- Guards an instrument that hangs under a moored buoy, and lets sea water reach its sensors.
- Heights run from the tube's lower end. The float's underside is at 237 mm, but on the tube's outboard side it slopes up at 45°, to 292 mm. Above it, a polyethylene sleeve in the float takes a pipe of 180 mm outside diameter, on four lands 180.2 mm apart at 530 mm.
- The joint to the float must stay watertight for the buoy's life.
- A flat collar, 220 mm across, sits on the upper end at 822 mm and carries the 10 kg instrument.
- The instrument is 76 mm across and hangs on the axis from 10 to 580 mm, with its sensors in the lowest 170 mm. Its guides reach a radius of 81 mm and must slide through.
- Current to 2 m/s, salt water, marine growth.
- 120 a year.

The tube must join a polyethylene float for good, so it is polyethylene too: it welds to the sleeve and cannot corrode. Pipe of 180 × 7 mm fits the lands and leaves a 166 mm bore, 2 mm clear of the guides all round.

It is sawn to 822 mm and drilled on an indexer. Five rings of eight 16 mm holes, 42 mm apart, start 25 mm from the end. They span 17 to 201 mm and so cover the sensors, while the tube inside the float stays unbroken. The holes leave 26 mm of wall between rings.

Strength is no issue. A 2 m/s current puts ½ × 1,025 × 2² × 0.18 × 0.292 = 108 N on the exposed length, taken as 292 mm all round, with a drag coefficient of 1. Held only at the lands, the tube bends with about 0.3 MPa.

The model, in build123d:

```python
"""Instrument tube."""

from functools import cache
from build123d import *

TUBE_D = 180
TUBE_WALL = 7
TUBE_Z, TUBE_TOP = 300, 1130
PORT_D, PORT_Z, PORT_PITCH, PORT_ROWS, PORT_COUNT = 16, 25, 42, 5, 8
COLLAR_T = 8


def holes(d, spots):
    """Round holes as a sketch of their own, to subtract from the one that is being drawn."""
    with BuildSketch(mode=Mode.PRIVATE) as sketch:
        with Locations(*spots):
            Circle(d / 2)
    return sketch.sketch


def disc(d, t, *drilled):
    """A round plate on z = 0; drilled: (diameter, places)."""
    with BuildPart() as part:
        with BuildSketch():
            Circle(d / 2)
            for size, spots in drilled:
                add(holes(size, spots), mode=Mode.SUBTRACT)
        extrude(amount=t)
    return part.part


def pipe(d, wall, length):
    return disc(d, length, (d - 2 * wall, [(0, 0)]))


PORTS = [Rot(0, 0, 360 * k / PORT_COUNT) * Pos(TUBE_D / 2, 0, PORT_Z + row * PORT_PITCH) * Rot(0, 90, 0) for row in range(PORT_ROWS) for k in range(PORT_COUNT)]


@cache
def make_instrument_tube():
    with BuildPart() as tube:
        add(pipe(TUBE_D, TUBE_WALL, TUBE_TOP - COLLAR_T - TUBE_Z))
        with Locations(*PORTS):
            Cylinder(PORT_D / 2, 4 * TUBE_WALL, mode=Mode.SUBTRACT)
    return tube.part


result = make_instrument_tube()
```
